A crawler's steel chain would slip and wear on a concrete pipe. Each second link therefore carries one of these treads.

- Datum: the plane on the link plates' edges where the tread's back lies, at the link's middle.
- Treads follow each other every 38.1 mm, and the chain bends round wheels of 61 mm pitch radius.
- The chain's lug stands at one side, its face 7.9 mm from the link's middle. Two M4 screws pass through it, 9.5 mm to each side of the middle and 11 mm from the back.
- They hold an aluminium frame inside the tread: 27 x 19 x 6.35 mm, with a 12 x 11.6 mm eye. Its threaded edge lies flush against the lug.
- The ground is 19 mm from the back.
- One tread may take the track's whole peak pull, 213 N.
- Oil, sewage, sharp grit.
- 4,080 a year, with little money for tooling.

Sewage carries oil and fat, so the rubber is NBR. At 4,080 a year a single mould pays, and the frame goes into it before pressing.

The pad is 37 mm long at its back, which leaves 1.1 mm to the next one on a straight run. Its ends slope in to 29 mm at the tread and have 5 mm rounded heels, so it rolls onto the floor without a bump. It is 21 mm wide, with a tread crowned by 1.5 mm.

Most of the ground load goes through the frame and its screws into the lug, because the rubber behind the frame is far softer than they are; the flat back on the link plates takes the rest. Half of the 25 kg crawler on one tread, 123 N at 10.5 mm from the lug, pulls each screw with about 200 N, as the frame levers on its edge 3.2 mm from them; an M4 screw bears that easily. The screws also hold the pad on and take the pulls along and across the track. Rubber flows through the frame's eye and locks itself there, so the pull doesn't depend on the bond alone. About 4.8 mm of rubber covers the frame at the crown.

The mould opens towards the tread. The sloping ends, a slightly leaning free side and a tapered pocket in the tread let the pad out. The lug's side is straight, because a slide holds the frame there.

CAD program (FreeCAD, mm):

```python
"""Pad, drawn with its tread up and the lug's side at +y.

The origin lies on its back, midway across the pad: 2.6 mm from the link's middle, away from the lug.
"""

import math

import FreeCAD as App
import Part
from FreeCAD import Vector

Z = Vector(0, 0, 1)
PAD_L, PAD_TOP_L, PAD_W, PAD_H, PAD_CROWN, PAD_HEEL = 37, 29, 21, 19, 1.5, 5
PAD_POCKET = (9, 9.4, 8)
PAD_SCREW_Z = 11
INSERT_L, INSERT_W, INSERT_T, INSERT_EYE = 27, 19, 6.35, (12, 11.6, 2)  # a frame across the pad; the rubber is keyed through its eye
INSERT_Z = PAD_SCREW_Z - INSERT_T / 2


def rounded_rectangle(length, width, radius, z=0):
    x, y = length / 2 - radius, width / 2 - radius
    centres = [(x, y), (-x, y), (-x, -y), (x, -y)]
    arcs = [Part.makeCircle(radius, Vector(cx, cy, z), Z, 90 * i, 90 * i + 90) for i, (cx, cy) in enumerate(centres)]
    edges = []
    for i, arc in enumerate(arcs):
        following = arcs[(i + 1) % 4]
        edges += [arc, Part.makeLine(arc.Vertexes[-1].Point, following.Vertexes[0].Point)]
    return Part.Wire(edges)


def insert_outline():
    x, y0, y1, r = INSERT_L / 2, PAD_W / 2 - INSERT_W, PAD_W / 2, 3
    frame = Part.Wire([
        Part.makeLine(Vector(x, y1, 0), Vector(-x, y1, 0)),
        Part.makeLine(Vector(-x, y1, 0), Vector(-x, y0 + r, 0)),
        Part.makeCircle(r, Vector(-x + r, y0 + r, 0), Z, 180, 270),
        Part.makeLine(Vector(-x + r, y0, 0), Vector(x - r, y0, 0)),
        Part.makeCircle(r, Vector(x - r, y0 + r, 0), Z, 270, 360),
        Part.makeLine(Vector(x, y0 + r, 0), Vector(x, y1, 0)),
    ])
    eye = rounded_rectangle(*INSERT_EYE)
    return Part.Face(frame).cut(Part.Face(eye)).Faces[0]


bare = False

x = -PAD_L / 2
edge = [
    Vector(x, -PAD_W / 2 + 0.5, PAD_H - PAD_CROWN),
    Vector(x, -PAD_W / 2, 0),
    Vector(x, PAD_W / 2, 0),
    Vector(x, PAD_W / 2, PAD_H - PAD_CROWN),
]
crown = Part.Arc(edge[-1], Vector(x, 0, PAD_H), edge[0]).toShape()
profile = Part.Wire(Part.makePolygon(edge).Edges + [crown])
pad = Part.Face(profile).extrude(Vector(PAD_L, 0, 0))

side = Part.makePolygon([
    Vector(-PAD_L / 2, -PAD_W, 0),
    Vector(PAD_L / 2, -PAD_W, 0),
    Vector(PAD_TOP_L / 2, -PAD_W, PAD_H + 0.1),
    Vector(-PAD_TOP_L / 2, -PAD_W, PAD_H + 0.1),
    Vector(-PAD_L / 2, -PAD_W, 0),
])
wedge = Part.Face(side).extrude(Vector(0, 2 * PAD_W, 0))
heels = [e for e in wedge.Edges if e.BoundBox.ZMin > PAD_H and e.BoundBox.YLength > PAD_W]
wedge = wedge.makeFillet(PAD_HEEL, heels)  # so that it rolls onto the floor without a bump
pad = pad.common(wedge)

pocket_z = PAD_H - PAD_POCKET[2]
flare = PAD_H * math.tan(math.radians(1))
pocket = Part.makeLoft([
    rounded_rectangle(PAD_POCKET[0], PAD_POCKET[1], 1, pocket_z),
    rounded_rectangle(PAD_POCKET[0] + 2 * flare, PAD_POCKET[1] + 2 * flare, 1 + flare, pocket_z + PAD_H),
], True, True)
pad = pad.cut(pocket)

if not bare:  # room for the insert
    pad = pad.cut(insert_outline().translated(Z * INSERT_Z).extrude(Z * INSERT_T))

result = pad
Part.show(result)
```
